A user locks our connector's lid by turning a cap 45° clockwise, often with wet gloves. This part is the cap's outer ring. Stations in mm run forward from the connector's rim; angles run anticlockwise from 3 o'clock, seen from the front.

- Ramps: two on the barrel, 61.4 across, locking faces at −4. Locked, the ring holds them at 135° and 315°.
- Flap inside the ring: 69.8 across, rear face at 4.2. It has notches 8.5 wide from radius 27.95 at 15° and 195°, and 2.8 wide from radius 32.25 at 172° and 275°. The ring goes on over these, 60° from locked, and must then lift with the flap. The flap's arm, 18.5 wide, runs back through the ring at 90°, from 28.2 to 33.3 above the axis.
- Front disc, PA6 V0: seats at 8.5, with a skirt 72.6 across and 2.1 long. A tab 1.6 wide reaches radius 37.2 at −4°.
- Room: 90 across; the hinge block ends at −12.

The gasket pulls with up to 95 N, and the twist may reach 3 N m. We build 50,000 a year.

The ring has to pull on two ramps, carry the flap and join the disc for good. I mould it in PA6 V0, the disc's own resin, so that the two can be ultrasonically welded.

Two lugs, 8 mm wide and 3 mm thick, reach 2.5 mm behind the ramps. Each takes 95/2 = 47.5 N. Gussets start 2.05 mm from the middle of the contact, where the section modulus is about 9 mm³ and the stress 47.5 × 2.05/9 = 11 MPa. A sloped half on each lug leads it onto its ramp.

Three ledges end 0.25 mm behind the flap and lift with it. Over the 45 degree turn they stay clear of its notches.

The weld step is moulded 0.3 mm a side tighter than the skirt; this melts, and the flash runs into a trap below. The slot for the tab lies in a grip rib, because the plain wall would be left only about 0.2 mm thick there.

Twelve ribs, 1.3 mm high, give wet gloves a hold. Everything draws forward from a flat parting at the rear, so the tool needs no slides.

The model, in CadQuery:

```python
"""Locking ring. The disc's skirt enters a pilot, then melts the step under it into a flash trap. It is welded with the lid open and the flap slack.
z = 0 is the ring's rear, at station -7 from the connector's rim. The model stands 4 degrees anticlockwise of the locked position.
It is drawn as welded; set welded to False for the shape to mould."""

from math import hypot, radians, tan
import cadquery as cq

DRAFT = 0.6
PLAY = 0.25
MOUTH = 49
TWIST, LUG_W, LUG_T, LUG_R, LUG_LEAD = 45, 8, 3, 28.2, 1.2
GUSSET_R, GUSSET_T, GUSSET_L = 31.5, 1.8, 9
RING_Z, RING_L, RING_R, RING_BORE_R, BAND_R, BAND_L = 42, 15.5, 37.8, 35.1, 39.3, 3.3
RIBS, RIB_R, RIB_H, CAP_TURN = 12, 2.5, 1.3, -4
WELD_R = 36
WELD_BITE = 0.3
WELD_L = 2.1
WELD_PILOT, FLASH_TRAP, FLASH_H, TAB_W, TAB_R = 0.5, 0.8, 0.55, 1.6, 37.2  # the tab clocks the disc
GASKET_T = 5
SQUEEZE = 0.8
FLAP_Z = MOUTH - SQUEEZE + GASKET_T
LEDGES_AT = (112, 215, 315)
LEDGE_R = 32.5
LEDGE_W = 1.8


def turned(points):
    """Revolves an outline of (radius, z) about z."""
    return cq.Workplane("XZ").polyline(points).close().revolve(360, (0, 0, 0), (0, 1, 0))


def cored(d, z0, z1, draft=DRAFT):
    """A hole of diameter d at z0 that widens by the draft toward z1."""
    mouth_r = d / 2 + abs(z1 - z0) * tan(radians(draft))
    return turned([(0, z0), (d / 2, z0), (mouth_r, z1), (0, z1)])


def ribbed_outline(r):
    return (
        cq.Sketch()
        .circle(r)
        .parray(r + RIB_H - RIB_R, 0, 360, RIBS)
        .circle(RIB_R)
        .reset()
        .clean()
        .vertices()
        .filter(lambda v: hypot(v.Center().x, v.Center().y) < r + 0.1)
        .fillet(2)
        .reset()
    )


welded = True

# bayonet lug with a lead-in and two gussets
lug = (
    cq.Workplane("YZ")
    .workplane(offset=LUG_R)
    .polyline([(-LUG_W / 2, 0), (LUG_W / 2, 0), (LUG_W / 2, LUG_T), (0, LUG_T), (-LUG_W / 2, LUG_T - LUG_LEAD)])
    .close()
    .extrude(RING_BORE_R + 1 - LUG_R)
)
gussets = (
    cq.Workplane("XY")
    .pushPoints([((GUSSET_R + RING_BORE_R + 1) / 2, side * (LUG_W - GUSSET_T) / 2) for side in (1, -1)])
    .rect(RING_BORE_R + 1 - GUSSET_R, GUSSET_T)
    .extrude(GUSSET_L, taper=DRAFT)
)
lug = lug.union(gussets)

part = cq.Workplane("XY").circle(BAND_R).extrude(BAND_L, taper=DRAFT).faces(">Z").edges().fillet(0.9)
part = part.union(cq.Workplane("XY").placeSketch(ribbed_outline(RING_R)).extrude(RING_L, taper=DRAFT))
part = part.cut(cored(2 * RING_BORE_R, 0, RING_L))

pilot_r, step, floor = WELD_R + WELD_BITE + 0.05, RING_L - WELD_PILOT, RING_L - WELD_L - FLASH_TRAP
if welded:
    wall = [(WELD_R + WELD_BITE, step - 0.1), (WELD_R + WELD_BITE, floor + FLASH_H), (0, floor + FLASH_H)]
else:
    wall = [(WELD_R, step - WELD_BITE), (WELD_R - 0.1, floor), (0, floor)]
part = part.cut(turned([(0, RING_L), (pilot_r + 0.1, RING_L), (pilot_r, step), *wall]))
part = part.cut(
    cq.Workplane("XY", origin=(0, 0, floor)).box(
        TAB_R + 0.2, TAB_W + PLAY, RING_L - floor, centered=(False, True, False)
    )
)

for angle in (0, 180):
    part = part.union(lug.rotate((0, 0, 0), (0, 0, 1), angle - TWIST - CAP_TURN))

# ledges behind the flap's rim
ledge = (
    cq.Workplane("XY")
    .center((LEDGE_R + RING_BORE_R + 1) / 2, 0)
    .rect(RING_BORE_R + 1 - LEDGE_R, LEDGE_W)
    .extrude(FLAP_Z - PLAY - RING_Z, taper=DRAFT)
)
for angle in LEDGES_AT:
    part = part.union(ledge.rotate((0, 0, 0), (0, 0, 1), angle - CAP_TURN))

result = part
```
